A small upright gearmotor drives a robot's lift through a pinion, and this piece holds it at the right distance from the driven gear. The datum is the motor's axis at its face, with y toward the gear's axis, 52 mm away. The face has a 4 mm boss, 0.7 mm high, and M1.6 holes, 2.1 mm deep, at x ±4.5. Level with the face, two nylon posts carry 2.4 mm pegs, 1.2 mm high, at (±9.5, −1), and pilot holes for 2.2 mm screws at (±11, −5). The pinion's hub starts 2.0 mm above the face and its teeth, 14 mm across, at 3.5 mm. The gear's drum, 88.6 mm across, turns at the same level. A fixed column, 6.8 mm across, stands at (−17, 4.1) and rises 3 mm above the face. Backing off a stall puts 9 N along x on the shaft and 0.054 N m on the motor. 150 a year.

The piece is a flat link between motor and posts, so it is laser-cut from aluminium sheet and deburred. At 1.5 mm thick it leaves 0.5 mm under the pinion's hub. M1.6 × 3 screws then reach 1.5 mm into the motor, and their heads stay 0.7 mm under the teeth.

The pegs set the position. The screw holes are 2.9 mm wide and only clamp. One peg sits in a round 2.6 mm hole, which takes the 9 N at 9 / 4.5 mm² = 2 MPa of shear in the peg. The other sits in a 2.6 × 3.0 mm slot along x. The slot takes up scatter between the posts without adding play toward the gear.

The outline is 29 × 13 mm, with its corners cut back on the gear's side. Its edge there lies 4.5 mm from the motor's axis, 3.2 mm short of the drum. The cut corner clears the column by just under 2 mm; a square one would run into it.

The part in build123d (millimetres):

```python
"""Motor plate. Two pegs on the posts locate it, and take the force of the teeth."""

from math import atan2, degrees
from build123d import *

def both(*points):
    """The points and their mirror images across the plate's middle, x = 0."""
    return [(side * x, y) for x, y in points for side in (1, -1)]


CLEAR_16 = 1.8
CLEAR_25 = 2.9
MOTOR_W = 12
MOTOR_H = 10
MOTOR_HOLES = 9
MOTOR_BOSS_D = 4
PLATE_T = 1.5
PLATE_PEG_D = 2.4
PEG_PLAY = 0.2
SHORT_RUN = 0.2
PLATE_HOLES = both((11, -5))
PLATE_PEG_HOLES = both((9.5, -1))


def level(z):
    return z if isinstance(z, Plane) else Plane.XY.offset(z)


def figure(points, z=0):
    area = sum(a[0] * b[1] - a[1] * b[0] for a, b in zip(points, [*points[1:], points[0]]))
    with BuildSketch(level(z)) as polygon:
        Polygon(*(points if area > 0 else points[::-1]), align=None)
    return polygon.sketch


def hole_and_slot(points, d, run, z=0):
    """Seats for a pair of pegs: a round one, and a slot that points at it and takes up the scatter of their distance."""
    (x0, y0), (x1, y1) = points
    with BuildSketch(level(z)) as seats:
        with Locations((x0, y0)):
            Circle(d / 2)
        with Locations((x1, y1)):
            SlotCenterToCenter(2 * run, d, rotation=degrees(atan2(y1 - y0, x1 - x0)))
    return seats.sketch


ear_x, ear_y = PLATE_HOLES[0]
half = [(ear_x + 3.5, ear_y - 3.5), (ear_x + 3.5, ear_y + 4), (MOTOR_W / 2 + 3, MOTOR_H / 2 - 0.5)]
with BuildPart() as plate:
    with BuildSketch() as outline:
        add(figure([*half, *[(-x, y) for x, y in half[::-1]]]))
        fillet(outline.vertices(), 2.5)
    extrude(amount=PLATE_T)
    Hole(MOTOR_BOSS_D / 2 + 0.1)
    with Locations(both((MOTOR_HOLES / 2, 0))):
        Hole(CLEAR_16 / 2)
    with Locations(PLATE_HOLES):
        Hole(CLEAR_25 / 2)
    extrude(hole_and_slot(PLATE_PEG_HOLES, PLATE_PEG_D + PEG_PLAY, SHORT_RUN), PLATE_T, mode=Mode.SUBTRACT)

result = plate.part
```
